In a robot vacuum cleaner's dust bin, this frame holds a bought pleated filter of 108 x 43 x 6 mm and a 0.3 mm mesh ahead of it, slides in from above and comes out by hand for cleaning; 100,000 a year. Heights are from the two rails it stands on, depths from the foot of its front guides, which end 36.6 mm up and lean 0.6 degrees toward the dirt, for draft: side guides stand 112.4 mm apart, the left one, seen from the dirt side, ending 24.8 mm up and the right one 36.6 mm, the bin's cover closes 50.1 mm up, and the bin's rear wall, with the air outlet, is 9.4 mm back at the rails and leans away by 5 degrees. A 1.5 mm foam gasket between frame and rear wall wants 0.5 mm of squeeze, suction is 2.2 kPa, and the frame must go home only one way round.

Because the rear wall leans, the frame is a wedge: a tray 112 mm wide and 46.6 mm high whose rim deepens from about 8 mm at the foot to 12 mm at the top. It leaves 1 mm to the wall for the gasket. A clogged filter draws at most 2.2 kPa x 112 x 46.6 mm = 11 N, and that pushes the frame on to its gasket.

The front guides lean and the frame's front doesn't: they stand 0.1 mm clear of it at the foot and 0.4 mm at 33 mm up. With a plain front, the foam would tip the frame forward until it lies on them: about 0.4 mm of squeeze would be left at the foot and none at the top, where only suction would close the gap. So the grid has a pad on its front at each side, 3 mm wide and 0.4 mm high, from 33 to 36 mm up, which bears on the guides. That keeps 0.4 mm of squeeze at the foot, still over a quarter of the foam's thickness, and 0.5 mm at the top. Below each pad a slope runs out to nothing at 30 mm up; without it, the pad would land on the guide's end as the frame slides in and hold it 3.6 mm too high.

Moulded ABS with 1.8 mm walls is stiff enough. The filter is paper and stays in the frame, so the two are tapped out and brushed, not washed. The front is a 1.5 mm grid with twelve windows and 2 mm bars, to which the mesh is bonded; the filter sits behind it inside the rim, glued in all round with hot melt, since suction pulls it away from the grid with up to 2.2 kPa x 108 x 43 mm = 10 N.

A rib on one side stands 2 mm proud, just above the shorter guide. Turned round, it lands on the taller one and the frame stays 11.5 mm too high, so the cover won't shut. A 24 mm tab on top is the grip, and the closed cover keeps it down with 0.2 mm of play.

The part in CadQuery (millimetres):

```python
"""Filter frame. A wedge-shaped tray, its grid toward the dirt and its rim sealed on the bin's back wall.
It is drawn lying on its grid: y is height, with the rails at 20.9, and z is depth from the front guides."""

import math
import cadquery as cq

DRAFT = 0.6  # on the tray's walls and the rib at its side
TOP = 78
BIN_Y = (-30, 66)
BIN_Z = (17, 70)
BIN_LEAN = 5
BIN_T = 2.6
FRAME_W, FRAME_Y, FRAME_Z, FRAME_WALL, FRAME_BARS = 56, 49.8, (BIN_Z[0] + 1.5 * BIN_T, 67.5), 1.8, 6  # it stands on two rails, above the floor's rounded corner
FILTER_GAP = 1
KEY_Z, KEY_OUT = 46, 2  # a rib on one side of the frame: turned round, it stands 11 proud
PAD_Y, PAD_W, PAD_HIGH = (FRAME_Z[0] + 33, FRAME_Z[0] + 36), 3, 0.4  # two pads on the grid's front make up for the lean of the front guides
COVER_Z = 71

LEAN = math.radians(BIN_LEAN)


def middle(pair):
    return sum(pair) / 2


def filter_plan(inset):
    width, height = 2 * (FRAME_W - inset), FRAME_Z[1] - FRAME_Z[0] - 2 * inset
    return cq.Sketch().rect(width, height).vertices().fillet(max(2.5 - inset, 0.5))


def frame_rim(z):
    """The depth of the rim at height z, where it meets the inside of the bin's back wall."""
    return BIN_Y[1] - (BIN_Z[1] - z) * math.tan(LEAN) - BIN_T * math.cos(LEAN) - FRAME_Y - FILTER_GAP


inner, pitch = FRAME_W - 4, 2 * (FRAME_W - 4) / FRAME_BARS
centre = middle(FRAME_Z)

tray = cq.Workplane("XY", origin=(0, centre, 16)).placeSketch(filter_plan(0)).extrude(-16, taper=DRAFT)
rib = (
    cq.Workplane("XY", origin=(FRAME_W + (KEY_OUT - 1) / 2, KEY_Z + FRAME_WALL / 2, 16))
    .rect(KEY_OUT + 1, FRAME_WALL)
    .extrude(-16, taper=DRAFT)
)
hollow = cq.Workplane("XY", origin=(0, centre, 16)).placeSketch(filter_plan(FRAME_WALL)).extrude(-14.5, taper=DRAFT)
windows = (
    cq.Workplane("XY", origin=(0, centre, 0))
    .placeSketch(cq.Sketch().rarray(pitch, 21, FRAME_BARS, 2).rect(pitch - 2, 19).reset().vertices().fillet(1))
    .extrude(1.5)
)

# grip, which the cover holds down
grip_y = (FRAME_Z[1] - 1, COVER_Z - 0.2)
grip = (
    cq.Workplane("XY", origin=(0, middle(grip_y), 9.8))
    .rect(24, grip_y[1] - grip_y[0])
    .extrude(16 - 9.8)
    .edges("|Z")
    .fillet(1)
)

# the slope leaves the grid's face 3 below each pad, and leads it over the guide's end
pad = (
    cq.Workplane("YZ", origin=(FRAME_W - 0.5 - PAD_W, 0, 0))
    .polyline([(PAD_Y[0] - 6, PAD_HIGH), (PAD_Y[0], -PAD_HIGH), (PAD_Y[1], -PAD_HIGH), (PAD_Y[1], PAD_HIGH)])
    .close()
    .extrude(PAD_W)
)

above_rim = (
    cq.Workplane("YZ")
    .polyline([(0, frame_rim(0)), (TOP, frame_rim(TOP)), (TOP, 20), (0, 20)])
    .close()
    .extrude(100, both=True)
)

result = (
    tray.union(rib)
    .cut(hollow)
    .cut(windows)
    .union(grip)
    .union(pad)
    .union(pad.mirror("YZ"))
    .cut(above_rim)
)
```
